The shaft carries a stepper's rotor and a small pinion. Positions run from the rear bearing's outer end, z = 0.

- Rear bearing: bore 5, z = 0 to 4.0, inner ring Ø7.0 outside.
- Rotor pack: bore 6.5, nominally 8.0 mm long, front end at 12.4. Its length varies with its sheets. It holds an axial magnet between two steel cores.
- Front bearing: bore 5, z = 12.8 to 17.8, inner ring Ø7.6 outside, with a fixed shield just beyond.
- Pinion: bore 2.500 to 2.510, z = 17.9 to 21.9.

The inner rings, pack and pinion turn with the shaft. The distance between the bearings must not depend on the pack. The pinion takes 43 N sideways at z = 19.9 and 0.1 N m, in both directions. The air gap is 0.04 mm, so the seats must run true. Yearly need: 200,000.

The magnet decides the material. A magnetic shaft would short it from core to core, so I take 303 stainless, which also turns freely. The shaft is turned from both ends, and its four seats are ground in one holding.

A Ø7.6 collar, 0.4 mm thick, stops the pack on one side and the front bearing on the other. It matches that inner ring and stays off the shield. The pack's seat is Ø6.51 and runs back to z = 4.0, 0.4 mm past the pack, so the rear bearing stops on the shaft and not on the sheets. That holds only if the pack's length is limited: the usual ±8 % on 0.5 mm sheet could add 14 × 0.04 = 0.56 mm. The strip must be held to ±0.02 mm, which adds 0.28 mm at most, and each pack gauged to no more than 8.3 mm before it is pressed on. The pack passes clear over the Ø5.005 journal.

The pinion's stub is Ø2.516 ±0.002, at least 0.004 mm tight in the widest bore. At its root 43 N × 2 mm gives 55 MPa of bending and the torque 32 MPa of shear, together 78 MPa, about a third of yield.

The model, in CadQuery:

```python
"""Shaft. z = 0 is the motor's rear face, 1.1 mm behind the brief's zero, so every z here is 1.1 more than in the brief. The collar is the stop for the cores and the front bearing, the cores' seat for the rear one."""

import cadquery as cq

SHEET = 0.5
REAR_H = 3.0
REAR_RINGS, POLE_SHEETS, FRONT_RINGS = 5, 16, 3  # the stator's sheets behind, along and in front of its poles; they set the front bearing's place
POLE_Z0 = REAR_H + REAR_RINGS * SHEET
POLE_L = POLE_SHEETS * SHEET
POLE_Z1 = POLE_Z0 + POLE_L
STACK_Z1 = POLE_Z1 + FRONT_RINGS * SHEET
FLANGE_T = 2.5
BODY_L = STACK_Z1 + FLANGE_T
PLAY = 0.05
CORE_SHEETS = 7
CORE_BORE = 6.5
MAGNET_T = 1.0
CORE_L = CORE_SHEETS * SHEET
SHAFT_D = 5.0
FRONT_BEARING = (SHAFT_D, 16.0, 5.0, 7.6, 13.4, 3.2)  # F625ZZ, C3 play as both rings are pressed; its outer ring is the motor's pilot
REAR_BEARING = (SHAFT_D, 13.0, 4.0, 7.0, 11.2, 2.4)  # 695ZZ
PILOT_H = 1.4
FRONT_BEARING_Z = BODY_L + PILOT_H - FRONT_BEARING[2]
COLLAR_D, COLLAR_T = 7.6, 0.4
ROTOR_Z1 = FRONT_BEARING_Z - COLLAR_T
ROTOR_Z0 = ROTOR_Z1 - 2 * CORE_L - MAGNET_T
SHOULDER_Z = ROTOR_Z0 - 0.4  # the rear bearing stops on the shaft, clear of a pack up to 8.3 long
REAR_BEARING_Z = SHOULDER_Z - REAR_BEARING[2]
JOURNAL_D, CORE_SEAT_D = SHAFT_D + 0.005, CORE_BORE + 0.01  # k5 for the bearings; a light press for the cores, which pass clear over the journal
PINION_BORE, SHAFT_EDGE = 2.5, 0.2  # reamed H7
STUB_D = PINION_BORE + 0.016  # ground s5, +-0.002: every pinion is tight, by 0.004 to 0.018
PINION_L = 4.0
HEIGHT = 23.0
PINION_Z = HEIGHT - PINION_L
SMALL_EDGE = 0.15
SHAFT_STEPS = [(JOURNAL_D, REAR_BEARING_Z, SHOULDER_Z), (CORE_SEAT_D, SHOULDER_Z, ROTOR_Z1), (COLLAR_D, ROTOR_Z1, FRONT_BEARING_Z),
               (JOURNAL_D, FRONT_BEARING_Z, PINION_Z), (STUB_D, PINION_Z, HEIGHT)]  # diameter, from, to

shaft = cq.Workplane("XY")
for d, z0, z1 in SHAFT_STEPS:
    shaft = shaft.union(cq.Workplane("XY", origin=(0, 0, z0)).circle(d / 2).extrude(z1 - z0))

shaft = shaft.faces("<Z or >Z").edges().chamfer(SHAFT_EDGE)
shaft = (
    shaft.edges("%CIRCLE")
    .filter(lambda e: abs(e.Center().z - PINION_Z) < PLAY and e.radius() > STUB_D / 2 + PLAY)
    .chamfer(SHAFT_EDGE)
)
shaft = (
    shaft.edges("%CIRCLE")
    .filter(lambda e: abs(e.Center().z - SHOULDER_Z) < PLAY and e.radius() > CORE_BORE / 2)
    .chamfer(SMALL_EDGE)
)

result = shaft
```
